Background: each rear leg of a toy dog turns on a stub in the body wall and is rocked by a pin on the front leg's lever. Distances are from the hip axis; "out" is from the dog's middle plane.
- Need: 200,000 a year, two in each dog, left and right.
- Wall: 9.15 mm bore, 14.4 to 18.9 out, with 12 mm faces.
- Leg: two shells. The inner has its hub face at 19 out and a socket to 23.4, with flats 7.4 apart that stand upright at mid swing; the outer has a 4 mm screw boss that starts at 20.4. The 2 × 8 tapping screw comes from inside.
- Driving pin: 3 mm, from 12.3 to 14.3 out, level with the hip at mid swing, 13.3 to 14.4 mm ahead of it during the stroke. The front lever fills the space inside 12.3.
- Swing: 10° each way.
- Loads: 0.34 N m twist on the leg; 90 N sideways on the foot, 39 mm down.

The driving pin stands level with the hip on both sides, so a lever that is symmetrical about that line serves left and right when turned over. One mould then makes all 200,000.

The part is acetal, which runs greased in the wall's bore and against the steady rub of the pin. The lever is a flat arm, 1.7 mm thick, from 12.6 to 14.3 mm out, clear of the front lever. It tapers from the 12 mm flange to a 7.2 mm end. Its slot is 3.15 mm wide, with end centres 12.9 and 14.7 mm from the hip, so the pin never reaches an end. A 0.34 N m twist puts 25 N on the slot, or 5 MPa.

The sideways pull sizes the journal: 3.5 N m on a 9 mm tube round the screw's well is 53 MPa, if the thrust faces take nothing. Two flats turn the leg.

CAD program (build123d, mm):

```python
"""Rear hip stub."""

from math import acos, atan2, cos, degrees, dist, radians, sin, tan
from build123d import *

WALL = 1.5  # the floor under the screw's head
RIB_DRAFT = 0.7
GAP = 0.15  # between a moulding and its seat
SCREW_D = 2
SCREW_HOLE = 2.3
WELL_BORE = 4.3
LEVER_PIN_D = 3
RUN = 0.15
REAR_LEVER_END_D, REAR_SLOT = 7.2, (12.9, 14.7)  # the slot's ends, from the hip
OUTER_LEVER = (12.6, 14.3)
JOURNAL_D, KEY_FLATS, HUB_D, HIP_DRAFT = 9, 7.4, 12, 0.5  # for 90 N sideways on a foot; the hubs' faces keep the leg within 1 degree
HIP_FACE = 14.4
LEG_FACE = 19
KEY_END = 23.4
HIP_SCREW_SEAT = 18.9  # the screw goes from inside through the stub into the outer shell, and holds both shells at the top


def slope(angle):
    return tan(radians(angle))


def rod(at, d, z0, z1, draft=RIB_DRAFT):
    """A round boss or hole, d across at z0, that widens toward z1."""
    start, length = Plane((*at, z0), x_dir=(1, 0, 0), z_dir=(0, 0, z1 - z0)), abs(z1 - z0)
    return Solid.make_cone(d / 2, d / 2 + length * slope(draft), length, start) if draft else Solid.make_cylinder(d / 2, length, start)


def rib(xs, ys, z0, z1, draft=RIB_DRAFT):
    """A rectangular rib or pocket, xs by ys at z0, that widens toward z1."""
    (x0, x1), (y0, y1), g = sorted(xs), sorted(ys), abs(z1 - z0) * slope(draft)
    ends = [Wire.make_polygon([(x0 - e, y0 - e, z), (x1 + e, y0 - e, z), (x1 + e, y1 + e, z), (x0 - e, y1 + e, z)]) for e, z in ((0, z0), (g, z1))]
    return Solid.make_loft(ends, ruled=True)


def about(middle, size):
    return middle - size / 2, middle + size / 2


def lead_in(at, d, z, way, size=0.3):
    """The chamfer at the mouth of a hole that runs from z along way."""
    return rod(at, d - 0.2, z + way * (size + 0.1), z - way * 0.1, 45)


def polar(at, radius, angle):
    return at[0] + radius * cos(radians(angle)), at[1] + radius * sin(radians(angle))


def arm(a, a_d, b, b_d):
    """Two discs and the web that tapers from one to the other."""
    way, spread = degrees(atan2(b[1] - a[1], b[0] - a[0])), degrees(acos((a_d - b_d) / 2 / dist(a, b)))
    ends = [[polar(at, d / 2, turn) for turn in turns] for at, d, turns in ((a, a_d, (way + spread, way + 180, way - spread)), (b, b_d, (way - spread, way, way + spread)))]
    return Face(Wire([Edge.make_three_point_arc(*ends[0]), Edge.make_line(ends[0][2], ends[1][0]), Edge.make_three_point_arc(*ends[1]), Edge.make_line(ends[1][2], ends[0][0])]))


def hip_key(grow=0.0):
    """The stub's end, with the two flats that drive the leg; z is across."""
    with BuildPart() as key:
        add(rod((0, 0), JOURNAL_D + 2 * grow, HIP_FACE, KEY_END + grow, -HIP_DRAFT))
        add(rib(about(0, KEY_FLATS + 2 * grow), about(0, HUB_D), LEG_FACE, KEY_END + grow, -HIP_DRAFT), mode=Mode.INTERSECT)
    return key.part


def stub_well(grow=0.0):
    return rod((0, 0), WELL_BORE + 2 * grow, HIP_SCREW_SEAT + grow, OUTER_LEVER[0])


def hip_stub():
    """Flange, journal and key; the screw's well opens inward, the seat of the outer shell's boss outward."""
    floor = HIP_SCREW_SEAT + WALL
    with BuildPart() as stub:
        add(hip_key())
        chamfer(stub.faces().sort_by(Axis.Z)[-1].edges(), 0.3)
        add([rod((0, 0), HUB_D, *OUTER_LEVER, 0), rod((0, 0), JOURNAL_D, OUTER_LEVER[1], LEG_FACE, -HIP_DRAFT)])
        add([stub_well(), rod((0, 0), SCREW_HOLE, HIP_SCREW_SEAT, floor, 0), rod((0, 0), 2 * SCREW_D + GAP, floor, KEY_END)], mode=Mode.SUBTRACT)
        add(lead_in((0, 0), 2 * SCREW_D + GAP, KEY_END, -1), mode=Mode.SUBTRACT)
    return stub.part


near, far = REAR_SLOT
with BuildPart() as stub:
    with BuildSketch(Plane.XY.offset(OUTER_LEVER[0])):
        add(arm((0, 0), HUB_D, (-far, 0), REAR_LEVER_END_D))
        Circle(JOURNAL_D / 2, mode=Mode.SUBTRACT)
        SlotCenterPoint((-(near + far) / 2, 0), (-near, 0), LEVER_PIN_D + RUN, mode=Mode.SUBTRACT)
    extrude(amount=OUTER_LEVER[1] - OUTER_LEVER[0], dir=(0, 0, 1))
    add(hip_stub())

result = stub.part
```
